A chiller needs a vented reservoir for at least 3.5 L of water or glycol at -5 to 60 °C, 2,000 a year. In mm from the cabinet's centre line (x), front face (y) and floor (z), it has the room from x 10 to 182, y 75 to 500 and z 400 to 552 (500 at the front), including 6 of lagging all round, and is bolted to a shelf at z 400 through feet at x 85 and 142, y 287 and 390. A filler neck with a 45.8 spigot and 55 flange meets it at (110, 108.7, 454.5), pointing forward and up at 45°, and fills it to about z 515. Hose tails with 16 plugs join at the rear (x 44, z 455) and underneath (132, 322), and a 100 long level probe, a 95 long UV-C lamp and a breather hang in 22 holes in the roof at (50, 215), (94, 365) and (138, 290).

Rotational moulding makes a closed vessel in one piece from one cheap tool. At 2,000 a year that beats injection moulding, which needs two tools and a long watertight seam. HDPE suits the process, stands glycol and lets neck, tails and feet be welded on. It has to be a black grade with 2 to 3% carbon black, because the lamp's UV-C makes plain HDPE brittle.

The body is 144 x 330 x 122 mm with a 4 mm wall. Inside, a side area of 31,900 mm² times 136 mm gives 4.3 L, or about 4 L up to the neck's lip. The 100 mm probe still ends 18 mm above the floor.

The upper front is cut off at 45°, so the neck's flange lies flat on it. Outside corners have a 10 mm radius, because the powder builds a thin, uneven wall in sharp ones.

With no pressure but the liquid's own 1.2 kPa, a side wall taken as a strip 122 mm high bends to 0.0012 x 122² / 8 / 2.67 = 0.8 MPa, little even at 60 °C. The holes are cut after moulding, as the process leaves sizes loose.

The model, in FreeCAD:

```python
"""Tank."""

from math import radians, sin, sqrt

import FreeCAD as App
import Part
from FreeCAD import Vector

BACK, UP = Vector(0, 1, 0), Vector(0, 0, 1)
FRONT, DOWN = -BACK, -UP
SHELF_Z = 400
LIP_Y = 9
SLOPE_Z = 475
SLOPE_UP, SLOPE_OUT = (BACK + UP).normalize(), (FRONT + UP).normalize()
ROW = 56
CAP_X = 110
NECK_D = 45
NECK_DEEP = 85
FILL = Vector(CAP_X, LIP_Y, SLOPE_Z) + SLOPE_UP * ROW
CHANNEL_R = 30
LAND = 35
PUMP_X = 115
PUMP_IN_X = PUMP_X + CHANNEL_R * sin(radians(LAND))
TANK_X, TANK_Y, TANK_Z, TANK_WALL, TANK_R = (20, 164), (82, 412), (SHELF_Z + 6, 528), 4, 10
TANK_OUT, TANK_IN = Vector(PUMP_IN_X, 322, TANK_Z[0]), Vector(44, TANK_Y[1], 455)
ROOF_HOLES, ROOF_D, SPIGOT_D = [Vector(x, y, TANK_Z[1]) for x, y in ((50, 215), (94, 365), (138, 290))], 22, 16  # probe, lamp, breather


def tank_outline(inset=0):
    """Seen from the side; the front slopes square to the neck."""
    (y0, y1), (z0, z1) = [(a + inset, b - inset) for a, b in (TANK_Y, TANK_Z)]
    rise = SLOPE_Z - LIP_Y - (NECK_DEEP + inset) * sqrt(2)
    return [(y0, z0), (y0, y0 + rise), (z1 - rise, z1), (y1, z1), (y1, z0)]


def tank_form(inset):
    """The tank's outer form, or its room."""
    x0, x1 = TANK_X[0] + inset, TANK_X[1] - inset
    points = [Vector(x0, y, z) for y, z in tank_outline(inset)]
    outline = Part.Face(Part.makePolygon(points + points[:1]))
    form = outline.extrude(Vector(x1 - x0, 0, 0))
    return form.makeFillet(TANK_R - inset, form.Edges)


NECK_FOOT = FILL - SLOPE_OUT * NECK_DEEP
TANK_HOLES = [([NECK_FOOT], -SLOPE_OUT, NECK_D + 1), ([TANK_IN], FRONT, SPIGOT_D), ([TANK_OUT], UP, SPIGOT_D), (ROOF_HOLES, DOWN, ROOF_D)]

tank = tank_form(0).cut(tank_form(TANK_WALL))
for points, way, d in TANK_HOLES:
    for point in points:
        tank = tank.cut(Part.makeCylinder(d / 2, TANK_WALL, point, way))

result = tank
Part.show(result)
```
